- Roof over the antenna of a drone's satellite receiver. Signals arrive through it from the whole sky.
- Datum: the housing's axis, at the plane where the halves meet; z up.
- Lower half: rim 132 mm outside. Inside it a lip, 128.8 mm across at its foot, stands 2.5 mm above the plane.
- Receiver board: top face at z = -4.4 mm, with an antenna 36 mm square up to z = 2.6 mm. The board has to be held down.
- Three 2.9 mm tapping screws come up through the board at radius 34 mm, at 0, 110 and 250 degrees. Their tips end at z = 4.5 mm.
- It must come off for service.
- Rain, hail and sun.
- One an aircraft, 300 a year.

Metal would blind the antenna, so this is moulded plastic: ASA, which weathers well. The wall is 1.3 mm at crown and rim and thins smoothly to 1.1 mm between them, which moulds cleanly except at the bosses and stays light on top of a mast.

The shape is half a flattened ellipsoid, 22 mm high. Water runs off it, and the antenna has about 18 mm of air above it. The rim fits over the lower half's lip with 0.3 mm all round, so rain leaves outside the joint.

Three bosses hang from the roof to z = -4.4 mm. They press on the board, so the same three screws hold board and cap, and no screw shows from above. Each boss is 5.6 mm across at its tip and widens toward the roof for draft.

The tapered pilot holes are 21.5 mm deep, though the screws use only 8.9 mm of that. Holes of 12 mm would do for the screws and their chips, but above them each boss would be solid, 6 mm thick for 10 mm, on a roof of 1.2 mm: it would leave sink marks on top and might hold voids. So the holes run on almost to the roof and narrow to 2 mm, which leaves 1.5 to 2 mm of plastic round and over them. That is too thin to hold voids but still thicker than the roof, so faint sink marks will remain on top; they hinder neither signals nor rain. The mould's pins for these holes are about nine times as long as they are thick, so they are of hardened steel, and the first mouldings are checked for holes that a bent pin has pushed aside.

The model, in OpenSCAD:

```openscad
// Disc cap.

$fn = 96;

BOARD_T = 1.6;
EAR_PILOT = 2.4;
DISC_R = 66;
DISC_H = 22;
DISC_WALL = 1.3;
GNSS_Z = -6;
GNSS_PCD = 68;
GNSS_TURNS = [0, 110, 250];
CAP_BOSS = 5.6;
CAP_PILOT = 21.5;  // almost to the roof, so that no boss is thick enough to hold voids
DISC_FN = 180;
eps = 0.01;

// The disc's section, less a wall. Its crown is a small flat.
module lens(wall) {
    intersection() {
        scale([1, (DISC_H - wall + 0.1) / (DISC_R - wall)])
            circle(DISC_R - wall, $fn = DISC_FN);
        square([2 * (DISC_R + 1), 2 * (DISC_H - wall)], center = true);
    }
}

module shell() {
    rotate_extrude($fn = DISC_FN)
        intersection() {
            difference() {
                lens(0);
                lens(DISC_WALL);
            }
            square([DISC_R + 1, DISC_H + 1]);
        }
}

// Reaches the middle of the wall, so that the bosses merge with the roof.
module inside() {
    rotate_extrude()
        intersection() {
            lens(DISC_WALL / 2);
            translate([0, -DISC_H - 1])
                square([DISC_R + 1, 2 * (DISC_H + 1)]);
        }
}

module boss() {
    difference() {
        cylinder(h = DISC_H - GNSS_Z, r1 = CAP_BOSS / 2, r2 = CAP_BOSS / 2 + 0.3);
        translate([0, 0, -eps])
            cylinder(h = CAP_PILOT + eps, r1 = EAR_PILOT / 2 + 0.1, r2 = EAR_PILOT / 2 - 0.2);
    }
}

union() {
    intersection() {
        for (t = GNSS_TURNS)
            rotate([0, 0, t])
                translate([GNSS_PCD / 2, 0, GNSS_Z + BOARD_T])
                    boss();
        inside();
    }
    shell();
}
```
